The drone stands on two skids, and this is the bar at the core of each. Everything on it is already chosen. A clamp fitting 40 mm long, with a 9.95 mm bore that is slit and screwed shut, grips it at the middle. On each side follows a foam sleeve 96 mm long. After that comes a soft cap for 10 mm tube, which butts against the sleeve and takes in 6.5 mm of the bar.

The worst landing puts 44 N upward where a sleeve ends, 116 mm from the middle. The bar should spring back from that and stay straight. It lies in wet grass, and it sits low on a craft where each gram costs flying time. We need 2,000 a year.

The length adds up from what sits on it: 40 for the clamp, twice 96 for the sleeves and twice 6.5 in the caps make 245 mm. The bores set the outside at 10 mm.

The wall follows from the landing. The bar stands out 96 mm from the clamp to the load, so it bends with 44 × 96 = 4,220 N mm. With a 1 mm wall the section modulus is 58 mm³ and the stress 73 MPa. In roll-wrapped carbon of 70 GPa it gives by 0.6 mm and springs back. Plies around the tube as well as along it keep the clamp from crushing it, and it doesn't rust.

It is sawn from stock tube and faced. A 0.3 mm chamfer at the ends lets it start in the tight clamp and keeps it from cutting the sleeves as they are pushed on.

CAD program (OpenSCAD, mm):

```openscad
// Skid tube. It runs along z from one end at z = 0, so its middle is at z = 122.5.

$fn = 96;

skid_d = 10;  // wrapped tube 10 x 8
skid_l = 245;
tube_wall = 1;
tube_edge = 0.3;

module tube(diameter, length, wall, edge) {
    r = diameter / 2;
    rotate_extrude()
        polygon([
            [r - wall, 0],
            [r - edge, 0],
            [r, edge],
            [r, length - edge],
            [r - edge, length],
            [r - wall, length]
        ]);
}

tube(skid_d, skid_l, tube_wall, tube_edge);
```
